- Links the throttle knob of a toy's hand transmitter to a slide potentiometer, and hides the inside of the case at every knob position.
- Heights are measured down from the underside of the 2 mm thick front panel.
- Panel slot: 8.2 mm wide, round ends, 15 mm between end centres; the knob travels those 15 mm and stops itself.
- Two guide ribs under the panel, 11.4 mm apart inside, 1.6 mm deep.
- Knob: enters from above and rests 0.15 mm below the underside. It has a blind hole 3.2 mm across and 3.6 mm deep.
- Potentiometer lever: 3.0 mm along the travel, 1.2 mm across; its top is 1.8 mm down. It may sit slightly off line sideways.
- Circuit board: 5.6 mm down.
- The case leaves 25 mm before the knob's first position and 37 mm beyond it.
- No lost motion under the thumb. 100,000 a year.

To cover the slot from either end of travel, the strip must reach 15 + 4.1 = 19.1 mm past the knob's centre both ways. I make it 40 mm long, which leaves 0.9 mm of overlap at the worst end. It is 11 mm wide, so it runs between the ribs with 0.2 mm a side and laps the slot by 1.4 mm on each edge.

It is one ABS moulding, 1.2 mm thick. On top a 3.08 mm stem, 3.4 mm high, is cemented into the knob, with 0.06 mm all round for the cement.

Underneath, a block 3 mm deep has a slot across the travel. The slot is 2.94 mm wide for the 3.0 mm lever and so grips it without lost motion. It is open at both sides, so a lever that sits off line does not push the slider against its guides. A chamfered mouth finds the lever when the case is closed. The block ends 1.25 mm above the board.

The part in build123d (millimetres):

```python
"""Slider. Z points up, out of the panel, whose underside lies at Z = 7; the knob's axis is X = Y = 0 and the travel runs along Y."""

import math
from build123d import *

GLUE_GAP = 0.06
END_PLAY = 0.15
WALL = 2
FACE_Z = 9
STRIP_W, STRIP_L, STRIP_T, STEM_D, STEM_H = 11, 40, 1.2, 3.2, 3.4
POT_LEVER = (1.2, 3)
sin, cos, tan = (lambda a, f=f: f(math.radians(a)) for f in (math.sin, math.cos, math.tan))
FACE_UNDER = FACE_Z - WALL
UP = (Align.CENTER, Align.CENTER, Align.MIN)


def prism(sketch, z0, z1, draft=0, mode=Mode.ADD):
    """Extrudes an outline drawn on XY from z0 to z1; it narrows by the draft on its way."""
    faces = [Pos(0, 0, z0) * (f if f.normal_at().Z * (z1 - z0) > 0 else -f) for f in sketch.faces()]
    return extrude(faces, amount=abs(z1 - z0), taper=draft, mode=mode)


def boss(d, z0, z1, at=(0, 0), draft=0, mode=Mode.ADD):
    """A round post or hole, d across at z0."""
    ends = [d / 2, d / 2 - abs(z1 - z0) * tan(draft)][:: 1 if z1 > z0 else -1]
    with Locations((*at, min(z0, z1))):
        return Cone(*ends, abs(z1 - z0), align=UP, mode=mode) if draft else Cylinder(d / 2, abs(z1 - z0), align=UP, mode=mode)


def outline(points, radius=0):
    face = Face(Wire.make_polygon(points))
    face = face if face.normal_at().Z > 0 else Face(Wire.make_polygon(points[::-1]))
    return face.fillet_2d(radius, face.vertices()) if radius else face


def rectangle(x0, x1, y0, y1, radius=0):
    return outline([(x0, y0), (x1, y0), (x1, y1), (x0, y1)], radius)


STRIP_TOP = FACE_UNDER - END_PLAY

under, (w, l) = STRIP_TOP - STRIP_T, POT_LEVER
with BuildPart() as strip:
    prism(rectangle(-STRIP_W / 2, STRIP_W / 2, -STRIP_L / 2, STRIP_L / 2, 1), under, STRIP_TOP)
    boss(STEM_D - 2 * GLUE_GAP, STRIP_TOP, STRIP_TOP + STEM_H)  # cemented into the knob
    chamfer(strip.edges().group_by(Axis.Z)[-1], 0.3)
    prism(rectangle(-w / 2 - 1.5, w / 2 + 1.5, -l / 2 - 1.4, l / 2 + 1.4), under, under - 3, 1)  # fork that drives the potentiometer's lever and leaves it free sideways
    prism(rectangle(-STRIP_W / 2, STRIP_W / 2, -l / 2 + 0.03, l / 2 - 0.03), under - 3, under, mode=Mode.SUBTRACT)
    prism(rectangle(-STRIP_W / 2, STRIP_W / 2, -l / 2 - 0.3, l / 2 + 0.3), under - 3, under - 2.7, 45, Mode.SUBTRACT)

result = strip.part
```
